We need the upper deck of a racing quadcopter, on which the battery is strapped.

Datum: centre of the aircraft, x right, y forward.
- It rests on posts and nose brackets with M3 threads at (±15.25, ±25), (±13.2, 75) and (±11, −87.5).
- Battery and load total 1.8 kg and press down with 64 N in the hardest pull-up. The pack is 38 mm wide and 140 mm long, held by 16 mm straps ahead of and behind the middle posts.
- The propeller discs turn at deck height: radius 90 mm about (±111.5, ±95).
- A camera pivots at y = 73, 19 mm below the deck. Its 18 mm lens hood reaches 22.5 mm from the pivot and must swing freely from level to 45° up.
- It comes off often for repairs, outdoors, and should be light.
- 2,000 a year.

Bending under the pack sets the thickness. The longest bay is 62.5 mm, between the middle and tail posts. If all 64 N sat at its centre, the moment would be 64 × 62.5/4 = 1,000 N mm. Beside the strap slots 25 mm of width remains, so 2.5 mm of phenolic laminate sees about 38 MPa, under half its strength. Aluminium of that thickness would weigh about twice as much.

I rout it in one outline, under 39 mm wide so that it stays clear of the discs. The front is a fork with an 18.8 mm gap, in which the 18 mm lens hood swings up.

Straps pass through lengthwise slots 4.6 mm wide: 17.7 mm long in front and 25.8 mm behind. They lie under the pack, so the strap need not wrap round the plate's edges. Four chevron windows lighten the middle. Eight plain 3.2 mm holes take the screws, and nothing else ties the plate down. The M3 button heads over the four middle posts stand 1.65 mm proud under the pack, and on a bare plate they could dent or pierce its soft lithium cells. So I glue two strips of firm rubber across the deck, 38 mm wide, 8 mm long and 3 mm thick, centred at y = ±32.5, just outside those heads. The pack rides 1.35 mm clear of them, and the 64 N takes only some 0.1 mm of that. The strips add about 2 g and leave the screws free for repairs.

The model, in FreeCAD:

```python
"""Top plate."""

import math
import FreeCAD as App
import Part
from FreeCAD import Vector

TOP_T = 2.5
M3_CLEAR = 3.2
STACK = 30.5  # flight stack pattern, M3
STANDOFF_AT = (STACK / 2, 25)  # 3 mm rubber strips, glued across at y = 32.5 and -32.5, hold the pack clear of these screw heads
NOSE_AT = (13.2, 75)
TAIL_AT = (11, -87.5)
CORNERS = [(-1, 1), (1, 1), (1, -1), (-1, -1)]  # front left, front right, rear right, rear left
NOSE_FORK = [(9.4, 64.5, 9.3), (9.4, 78.3, 1.2), (16.6, 78.3, 1.5), (16.8, 70.8, 6), (19.2, 65, 4)]
TOP_OUTLINE = [*NOSE_FORK, (16.3, 52, 35), (19.1, 38.5, 25), (19.2, 12.2, 2), (13.3, 9, 1.5), (13.3, -9, 1.5), (19.2, -12.2, 2), (19.3, -39, 25),
               (16.2, -57, 50), (19.4, -73, 8), (16.6, -78.9, 1.5), (11.5, -78.9, 0), (11.5, -81.5, 0), (15.9, -81.5, 0.6), (14.8, -87, 10),
               (14.8, -92.3, 3), (7.3, -92.3, 1.5), (6.9, -82.9, 6.6)]
TIE_EYE_AT, TIE_EYE_D = (11.2, -80.2), 3.4
TOP_SLOT_W = 4.6
TOP_SLOTS = [(-8.6, 53.9, 17.7), (8.6, 53.9, 17.7), (0, 48.8, 18), (-10, -57.3, 25.8), (10, -57.3, 25.8)]  # x, y, length
TOP_HOLE_AT, TOP_HOLE_D = (0, 37.7), 2
WINDOW_R = 0.8
CHEVRON_W, CHEVRON_H, CHEVRON_RISE = 21.6, 8.4, 6.1
TOP_CHEVRONS = [22.1, 9.2]  # tips from the middle


def rounded(corners):
    """A face from (x, y, corner radius) points."""
    bends = []
    for (ax, ay, _), (x, y, r), (bx, by, _) in zip(corners[-1:] + corners, corners, corners[1:] + corners[:1]):
        corner = Vector(x, y, 0)
        back, ahead = (Vector(ax, ay, 0) - corner).normalize(), (Vector(bx, by, 0) - corner).normalize()
        half = math.acos(max(-1, back.dot(ahead))) / 2
        leg = r / math.tan(half)
        bends.append((corner + back * leg, corner + (back + ahead).normalize() * (r / math.sin(half) - r), corner + ahead * leg))
    edges = []
    for (start, middle, end), (following, _, _) in zip(bends, bends[1:] + bends[:1]):
        if (end - start).Length > 1e-6:
            edges.append(Part.Arc(start, middle, end).toShape())
        edges.append(Part.LineSegment(end, following).toShape())
    return Part.Face(Part.Wire(edges))


def across(half):
    """The right half, and its mirror image."""
    return half + [(-x, y, r) for x, y, r in half[::-1] if x]


def four(at):
    return [(sx * at[0], sy * at[1]) for sx, sy in CORNERS]


def two(at):
    return [(-at[0], at[1]), at]


def chevron(tip):
    """A chevron that points at the middle of the frame."""
    way = math.copysign(1, tip)
    half = [(0, 0), (CHEVRON_W / 2, CHEVRON_RISE), (CHEVRON_W / 2, CHEVRON_RISE + CHEVRON_H), (0, CHEVRON_H)]
    return rounded(across([(x, tip + way * y, WINDOW_R) for x, y in half]))


def slot(x, y, length):
    """A round-ended slot along y."""
    r = TOP_SLOT_W / 2
    low, high = y - length / 2, y + length / 2
    a, b = Vector(x + r, low + r, 0), Vector(x + r, high - r, 0)
    c, d = Vector(x - r, high - r, 0), Vector(x - r, low + r, 0)
    return Part.Face(Part.Wire([
        Part.LineSegment(a, b).toShape(),
        Part.Arc(b, Vector(x, high, 0), c).toShape(),
        Part.LineSegment(c, d).toShape(),
        Part.Arc(d, Vector(x, low, 0), a).toShape(),
    ]))


def hole(at, diameter):
    return Part.makeCylinder(diameter / 2, TOP_T, Vector(at[0], at[1], 0))


up = Vector(0, 0, TOP_T)
plate = rounded(across(TOP_OUTLINE)).extrude(up)

cuts = [chevron(way * tip).extrude(up) for tip in TOP_CHEVRONS for way in (1, -1)]
cuts += [hole(at, TIE_EYE_D) for at in two(TIE_EYE_AT)]
cuts += [slot(x, y, length).extrude(up) for x, y, length in TOP_SLOTS]  # strap and tie slots
cuts += [hole(at, M3_CLEAR) for at in [*four(STANDOFF_AT), *two(NOSE_AT), *two(TAIL_AT)]]
cuts.append(hole(TOP_HOLE_AT, TOP_HOLE_D))

result = plate.cut(cuts)
Part.show(result)
```
